- Inner half of a float head on a pool robot's handle. It joins the handle's arm to the grip.
- Datum: the flat joint with the arm, and the grip's axis; mm.
- Arm: an open shell with a rim 123 wide, from 76.5 below the axis to 27.5 above it, upper corners of radius 38. Two 4.2 × 16 screws come through its 2.5 wall, 51 to each side and 16.5 below the axis.
- Foam block in the arm: 4.6 in from the outline, 1 proud of the joint. It must not shift.
- Grip: tube 32 across, ending 52 from the joint, with a rib 2 wide inside at the top. Both heads must line up on it.
- Load: 135 N upward pull by the grip.
- It floods, and must keep no air when the handle rests 27° to either side.
- Sun, chlorinated water. 40,000 a year.

The shell has to lead a wide head into a 32 mm tube over 52 mm. I let it taper inward from the joint, with its lower part cut back in a step so that fingers have room under the grip. It is ASA, 2.5 mm thick, parted flat at its rim.

The grip enters a socket 14 mm deep with a lead-in, where it is cemented. A small fork inside straddles the tube's rib, so both heads come out in line without a jig.

Two bosses, 16 mm tall, take the screws from the arm. Four ribs hold the foam at its edge, and their tongues reach 2.5 mm into the arm to locate the joint before the screws go in.

Two notches in the rim, 5 mm wide, let the air out. Each is the highest point when the handle lies on one of its stops.

The model, in CadQuery:

```python
"""Float shell. z = 0 is the joint with the arm, and z runs toward the grip; y = 0 is the handle's pivot, 248 below the grip's axis."""

import cadquery as cq
from math import cos, radians, sin, sqrt, tan

WALL = 2.5
DRAFT, FIT_DRAFT = 1.0, 0.6
PILOT = 3.35
BOSS = 8.4
HANDLE_LEAN = 27
HEAD_R, HEAD_V, HEAD_CORNER = 61.5, 237.5, 38
HEAD_SIDE_R, HEAD_SIDE_ANGLE = 75, 22.5
CHIN = [(193, 12), (203, 32), (217, 54)]  # the step on the head's inner face: along the arm, and depth
HEAD_SCREWS = [(-51, 231.5), (51, 231.5)]
SHELL_SIDE, SHELL_END, NOTCH_Z = 32, 52, 16
GRIP_V, GRIP_D, GRIP_WALL, GRIP_KEY = 248, 32, 2, (2, 2.6)  # a rib inside the tube sets both heads in line
FOAM_TOP, FOAM_INSET = 1, 4.6


def outline(points):
    """A flat sketch through corners (x, y), or (x, y, radius) where they are rounded."""
    area = sum(a[0] * b[1] - b[0] * a[1] for a, b in zip(points, points[1:] + points[:1]))
    corners = [p[:2] for p in (points if area > 0 else points[::-1])]
    sketch = cq.Sketch().polygon(corners + corners[:1])
    for x, y, radius in (p for p in points if len(p) == 3):
        sketch = sketch.vertices(cq.selectors.NearestToPointSelector((x, y, 0))).fillet(radius).reset()
    return sketch


def prism(sketch, z0, z1, draft=DRAFT):
    """The sketch at z0, drawn up or down to z1; it narrows by the draft."""
    solid = cq.Workplane("XY").placeSketch(sketch).extrude(abs(z1 - z0), taper=draft)
    return (solid if z1 > z0 else solid.mirror("XY")).translate((0, 0, z0))


def cone(d, z0, z1, at=(0, 0), draft=FIT_DRAFT):
    """A round of d at z0 that narrows toward z1; with a negative draft it widens."""
    height = abs(z1 - z0)
    return cq.Solid.makeCone(d / 2, d / 2 - height * tan(radians(draft)), height, cq.Vector(*at, z0), cq.Vector(0, 0, z1 - z0))


def slab(x0, x1, y0, y1, z0, z1):
    return cq.Workplane("XY", origin=(x0, y0, z0)).box(x1 - x0, y1 - y0, z1 - z0, centered=False)


def head_outline(inset=0.0, size=1.0, z=0.0):
    """The float's head, or a smaller one round the grip."""
    r, corner = HEAD_R * size - inset, HEAD_CORNER * size - inset
    v = GRIP_V + (HEAD_V - GRIP_V) * size
    side, turn = HEAD_SIDE_R * size - inset, radians(HEAD_SIDE_ANGLE)
    x, y = r - side * (1 - cos(turn)), v - side * sin(turn)
    return (
        cq.Workplane("XY", origin=(0, 0, z))
        .moveTo(-r, v)
        .radiusArc((-x, y), -side)
        .radiusArc((x, y), -x / cos(turn))
        .radiusArc((r, v), -side)
        .radiusArc((r - corner, v + corner), -corner)
        .lineTo(corner - r, v + corner)
        .radiusArc((-r, v), -corner)
        .wire()
        .val()
    )


def screw_notches(wall, z0, z1):
    """The recesses for the two screws of a head; they open to its sides."""
    width = 11.6 + 2 * wall
    return [
        prism(
            outline([
                (x * 44.8 / 51 - wall * x / 51, y - width / 2, width / 2 - 0.2),
                (x * 1.4, y - width / 2),
                (x * 1.4, y + width / 2),
                (x * 44.8 / 51 - wall * x / 51, y + width / 2, width / 2 - 0.2),
            ]),
            z1,
            z0,
        )
        for x, y in HEAD_SCREWS
    ]


def over_chin(wall):
    """All that lies beyond the step on the head's inner face, with a wall."""
    (va, za), (vb, zb), (vc, zc) = CHIN
    step = [(160, za - 2 - wall), (va + wall * 0.65, za - wall, 3 + wall), (vb + wall * 0.87, zb - wall * 0.5, 8), (vc + wall * 1.2, zc), (160, zc)]
    return cq.Workplane("YZ", origin=(-70, 0, 0)).placeSketch(outline(step)).extrude(140)


def shell_body(wall):
    """The inner half of a float's head, which runs out into the grip."""
    side_z = SHELL_SIDE - wall * 0.55
    body = cq.Solid.makeLoft(
        [head_outline(wall), head_outline(wall, 0.975, side_z), head_outline(wall * 0.7, 0.7, SHELL_END - wall)],
        True,
    )
    return (
        cq.Workplane(obj=body)
        .edges()
        .filter(lambda e: abs(e.Center().z - side_z) < 0.1)
        .fillet(12 - wall)
        .cut(over_chin(wall))
    )


def shell_bleeds():
    """Notches in the shell's rim; on either stop of the handle one of them is its highest point."""
    return [
        slab(-2.5, 2.5, HEAD_CORNER - 4, HEAD_CORNER + 1, 0, 1.5)
        .rotate((0, 0, 0), (0, 0, 1), -s * HANDLE_LEAN)
        .translate((s * (HEAD_R - HEAD_CORNER), HEAD_V, 0))
        for s in (-1, 1)
    ]


at, skin = (0, GRIP_V), shell_body(WALL / 2)
shell = shell_body(0).cut(shell_body(WALL))
for notch in screw_notches(2.2, NOTCH_Z, SHELL_END):
    shell = shell.union(notch.intersect(skin))
for notch in screw_notches(0, NOTCH_Z + WALL, SHELL_END + 0.1):
    shell = shell.cut(notch)
for spot in HEAD_SCREWS:
    shell = shell.union(cone(BOSS, 0, NOTCH_Z, spot, -FIT_DRAFT)).cut(cone(PILOT + 0.15, 0, NOTCH_Z, spot))
shell = shell.union(cone(GRIP_D + 5, SHELL_END, SHELL_END + 14, at, DRAFT))
shell = shell.cut(cone(GRIP_D + 0.1, SHELL_END, SHELL_END + 14, at, -FIT_DRAFT))

# The socket has a lead-in, and a fork for the tube's rib
shell = shell.cut(cone(GRIP_D + 1.6, SHELL_END + 14, SHELL_END + 12.8, at, 30))
fork_v = GRIP_V + GRIP_D / 2 - GRIP_WALL - 1.9
fork = cq.Sketch().push([(s * (GRIP_KEY[0] / 2 + 1.3), fork_v) for s in (-1, 1)]).rect(2.4, 2.6).reset()
shell = shell.union(prism(fork, SHELL_END, SHELL_END + 4, 5))

# Four ribs hold the foam, and their tongues locate the shell in the arm
rib = (
    cq.Workplane("XZ")
    .polyline([
        (1.5, 0),
        (WALL + 0.15, 0),
        (WALL + 0.6, -WALL),
        (FOAM_INSET - 0.3, -WALL),
        (FOAM_INSET - 0.1, FOAM_TOP),
        (13, FOAM_TOP),
        (13.6, SHELL_END),
        (1.5, SHELL_END),
    ])
    .close()
    .extrude(2, both=True)
    .intersect(prism(cq.Sketch().rect(40, 2.3), SHELL_END, -WALL, FIT_DRAFT))
)
room = skin.union(slab(-HEAD_R, HEAD_R, 0, 300, -WALL, 0))

# The lower two stand on the large arc of the head's outline, on rays from between the screws
turn = radians(HEAD_SIDE_ANGLE)
arc_r = (HEAD_R - HEAD_SIDE_R * (1 - cos(turn))) / cos(turn)
arc_v = HEAD_V + (arc_r - HEAD_SIDE_R) * sin(turn)
start_v = HEAD_SCREWS[0][1]
for sx in (-1, 1):
    way = radians(sx * 50 - 90)
    reach = (arc_v - start_v) * sin(way) + sqrt(arc_r**2 - ((arc_v - start_v) * cos(way)) ** 2)
    for x, y, angle in (
        (sx * 14, HEAD_V + HEAD_CORNER, -90),
        (reach * cos(way), start_v + reach * sin(way), sx * 50 + 90),
    ):
        shell = shell.union(rib.rotate((0, 0, 0), (0, 0, 1), angle).translate((x, y, 0)).intersect(room))

for bleed in shell_bleeds():
    shell = shell.cut(bleed)

result = shell
```
